This part fixes a small gear motor flat on a robot's 1.6 mm chassis and covers its open gears. The gearbox is 12 mm wide, 10 mm high and 9 mm long, with a round-sided can of the same height and width, 15 mm long, behind it; its front face, with a 3.9 mm bush and 3 mm shaft, lies 5 mm outboard of the line of the chassis holes, which are 2.2 mm at ±9.6 mm and 1.6 mm at ±12.7 mm from the motor's axis. A wheel starting 7.5 mm outboard of that line puts up to 20 N upward on the shaft, 12.5 mm out, and 0.052 N·m about it. M2 × 6 screws come from below, the motor may not shift in any direction, and 2,000 a year are needed.

A 20 N wheel load levers the motor up against the roof with 20 × 31.5 / 24 = 26 N, so the bracket spans the whole gearbox and is held on both sides.

It is moulded in ABS, parted at its foot, and one core forms the motor's room. The gearbox sits between a front wall and a saddle that fits over the can, which fixes it along its axis. Moulded room and bought gearbox both vary, so small ribs, crushed by up to 0.2 mm, take up the play in all three directions.

Each screw meets a nut pressed into a pocket from above. The nut rests on 2 mm of plastic, so tightening pulls the bracket down.

Two 1.5 mm pegs, 25.4 mm apart, square it on the chassis with 0.05 mm of play either way. They are 1.4 mm long and stay within the board. The open ends lean 3°, where the mould's halves shut on each other.

The part in CadQuery (millimetres):

```python
"""Motor bracket."""

import math
import cadquery as cq

MOTOR_W, MOTOR_H = 12, 10  # section of an N20 gear motor
M2_HOLE = 2.2
DRAFT = 1
SLOPE = math.tan(math.radians(DRAFT))
LEAD_IN = 0.3
MOTOR_X = 29  # the gearbox's face
GEARBOX_L = 9
PLATE_T = 0.8
BUSH_D = 3.9
BRACKET_X, BRACKET_L, BRACKET_WALL, BRACKET_PLAY = 24, 13.4, 1.3, 0.1
BRACKET_LEAN = 3  # of its open ends, where the mould's halves shut on each other
RIB_Y, RIB_R, RIB_CRUSH = 4.8, 0.5, 0.2  # crush ribs take the play out of the gearbox's room in all three directions
EAR_PITCH, EAR_D, EAR_T = 19.2, 8.2, 2.4
COLLAR_D, COLLAR_H, NUT_SEAT = 6.8, 4.6, 2
M2_NUT_AF = 4
NUT_CRUSH = 0.12
PEG_PITCH, PEG_HOLE, PEG_PLAY, PEG_L = 25.4, 1.6, 0.1, 1.4  # two pegs square the bracket on the chassis
SIDES = (1, -1)


def row(count, pitch):
    """Evenly spaced places about 0."""
    return [(k - (count - 1) / 2) * pitch for k in range(count)]


def bracket_block():
    """The bracket's middle, before the motor's room is cut from it. The motor's axis runs along x."""
    width, height = MOTOR_W + 2 * BRACKET_WALL, MOTOR_H + BRACKET_WALL
    return (
        cq.Workplane("XY")
        .rect(BRACKET_L, width + 2 * height * SLOPE)
        .workplane(offset=height)
        .rect(BRACKET_L - 2 * height * math.tan(math.radians(BRACKET_LEAN)), width)
        .loft(ruled=True)
        .faces(">Z")
        .edges("|X")
        .fillet(BRACKET_WALL / 2)
    )


def ear_slot(diameter, height):
    """A drafted slot over both ears, rounded at its top."""
    return (
        cq.Workplane("XY")
        .slot2D(EAR_PITCH + diameter, diameter, 90)
        .extrude(height, taper=DRAFT)
        .faces(">Z")
        .edges()
        .fillet(0.6)
    )


def arch(x, radius, length):
    """A round-topped way along x, open to the bottom and drafted below the motor's axis."""
    return (
        cq.Workplane("YZ", origin=(x, 0, 0))
        .moveTo(-radius - lean, 0)
        .lineTo(radius + lean, 0)
        .lineTo(radius, MOTOR_H / 2)
        .threePointArc((0, MOTOR_H / 2 + radius), (-radius, MOTOR_H / 2))
        .close()
        .extrude(length)
    )


block = bracket_block()
roof, half = MOTOR_H + BRACKET_PLAY, MOTOR_W / 2 + BRACKET_PLAY
lean = roof * SLOPE / 2
face = MOTOR_X - BRACKET_X
front, back = face + BRACKET_PLAY, face - GEARBOX_L
neck = BUSH_D / 2 + 0.3

bracket = ear_slot(EAR_D, EAR_T).union(ear_slot(COLLAR_D, COLLAR_H)).union(block)

# the gearbox's room: its plates stop on the front wall and on the saddle
room = (
    cq.Workplane("XY")
    .center((front + back) / 2, 0)
    .rect(front - back + 2 * lean, 2 * (half + lean))
    .extrude(roof, taper=DRAFT / 2)
)
bracket = bracket.cut(room)

# the saddle over the can
below_roof = cq.Workplane("XY").box(4 * BRACKET_L, 2 * MOTOR_W, roof, centered=(True, True, False))
bracket = bracket.cut(arch(front - 1, half, -BRACKET_L).intersect(below_roof))

# the way for the shaft and its bush
bracket = bracket.cut(arch(0, neck, BRACKET_L))

# crush ribs
for a in SIDES:
    bracket = bracket.union(
        cq.Workplane("YZ", origin=(back - lean, a * RIB_Y, MOTOR_H - RIB_CRUSH))
        .polyline([(0, 0), (0.7, 0.4), (-0.7, 0.4)])
        .close()
        .extrude(front - back + 2 * lean)
    )
rib = cq.Solid.makeCone(RIB_R - RIB_CRUSH / 2, RIB_R, roof + BRACKET_PLAY)
rib_places = [
    (x, a * (MOTOR_W / 2 + RIB_R - RIB_CRUSH / 2))
    for x in (face - PLATE_T / 2, back + PLATE_T / 2)
    for a in SIDES
] + [(face + RIB_R - RIB_CRUSH, a * RIB_Y) for a in SIDES]
bracket = bracket.union(
    cq.Workplane("XY").pushPoints(rib_places).eachpoint(lambda loc: rib.moved(loc), True)
)

# nut seats, each with three crush ribs
nut_af = M2_NUT_AF + 0.1
flats_to_corners = 1 / math.cos(math.radians(30))
nut_room = (
    cq.Workplane("XY", origin=(0, 0, NUT_SEAT))
    .polygon(6, nut_af * flats_to_corners)
    .workplane(offset=COLLAR_H)
    .polygon(6, (nut_af + 2 * COLLAR_H * SLOPE) * flats_to_corners)
    .loft()
)
nut_rib = cq.Solid.makeCone(RIB_R, RIB_R - NUT_CRUSH, COLLAR_H - NUT_SEAT - LEAD_IN)
for y in row(2, EAR_PITCH):
    bracket = bracket.cut(nut_room.translate((0, y, 0))).union(
        cq.Workplane("XY", origin=(0, y, NUT_SEAT))
        .polarArray(M2_NUT_AF / 2 + RIB_R - NUT_CRUSH, 90, 360, 3)
        .eachpoint(lambda loc: nut_rib.moved(loc), True)
    )

bracket = bracket.cut(
    cq.Workplane("XY").rarray(1, EAR_PITCH, 1, 2).circle(M2_HOLE / 2).extrude(COLLAR_H)
)

pegs = cq.Workplane("XY").rarray(1, PEG_PITCH, 1, 2).circle((PEG_HOLE - PEG_PLAY) / 2).extrude(-PEG_L)
bracket = bracket.union(pegs).faces("<Z").edges().chamfer(LEAD_IN)

result = bracket
```
